What carries the battery in our drone? Please design the floor it lies on; 300 a year. Measure from its middle, x across and y along.

The battery is 196 wide, 260 long and weighs 6.5 kg. Two level bars, 10 mm thick, run across below it at y ±55.5, each with M3 threads at x -70, 0 and 70. The battery's underside is 4 mm above the bars, and 1 mm of that goes to rubber strips that lie along the bars. Between the bars' upturned ends there is room to x ±89.

Two small end stops hang underneath, with M3 threads at x ±5, y ±110. Their lips stand up at y ±132, so stay within ±127. Two 25 mm straps go round battery and floor at y ±88 and may each pull up with 200 N. A chain link is pushed up from below at the very middle and must meet a closed surface there. Keep it light and fit for rain.

Four millimetres less the rubber leave a flat sheet of 3 mm. Phenolic laminate stands rain and is light, and a router cuts outline and openings in one setting without a tool of its own.

The sheet is 170 x 236 mm with 10 mm corners, inside both limits. The battery's weight goes through the rubber strips straight into the bars, so it hardly bends the sheet. The straps do: 200 N acts 32.5 mm outside the screws, which hold the sheet down. At worst all 6500 N mm run on through the middle row of slots, where 114 mm of width leave a section modulus of 171 mm3. That gives 38 MPa, which the laminate bears: it breaks at about 100 MPa.

All ten screw holes are countersunk from above, so that no head touches rubber or battery. Twelve slots, 40 x 14 mm, take about 15 % off the sheet. They lie in rows at x ±30 and ±60. The strip between x -23 and 23 has none, so the sheet is whole at the middle, where it stops the chain link.

CAD program (CadQuery, mm):

```python
"""Battery tray."""

import cadquery as cq

CLEAR = {2: 2.4, 3: 3.4, 4: 4.5, 5: 5.5}  # clearance holes
LEG_Y = 67
TEE_BOLT = 23
TRAY_SIZE, TRAY_T, TRAY_R, TRAY_SCREWS = (170, 236), 3, 10, (-70, 0, 70)
BAR_Y = LEG_Y - TEE_BOLT / 2
TRAY_HOLES = [(x, s * BAR_Y) for x in TRAY_SCREWS for s in (-1, 1)]
SINK_D = 6.8  # ISO 10642 M3
TRAY_SLOTS, TRAY_SLOT = [(x, y) for x in (-60, -30, 30, 60) for y in (-88, 0, 88)], (40, 14)  # none in the middle, where the tray stops the chain link
STOP_SCREWS = [(s * 5, 110) for s in (-1, 1)]
STOP_HOLES = [(t * x, t * y) for t in (1, -1) for x, y in STOP_SCREWS]

tray = (
    cq.Workplane("XY")
    .box(*TRAY_SIZE, TRAY_T, centered=(True, True, False))
    .edges("|Z")
    .fillet(TRAY_R)
    .faces(">Z")
    .workplane(origin=(0, 0, 0))
    .pushPoints(TRAY_SLOTS)
    .slot2D(*TRAY_SLOT, angle=90)
    .cutThruAll()
    .faces(">Z")
    .workplane(origin=(0, 0, 0))
    .pushPoints(TRAY_HOLES + STOP_HOLES)
    .cskHole(CLEAR[3], SINK_D, 90)
)

result = tray
```
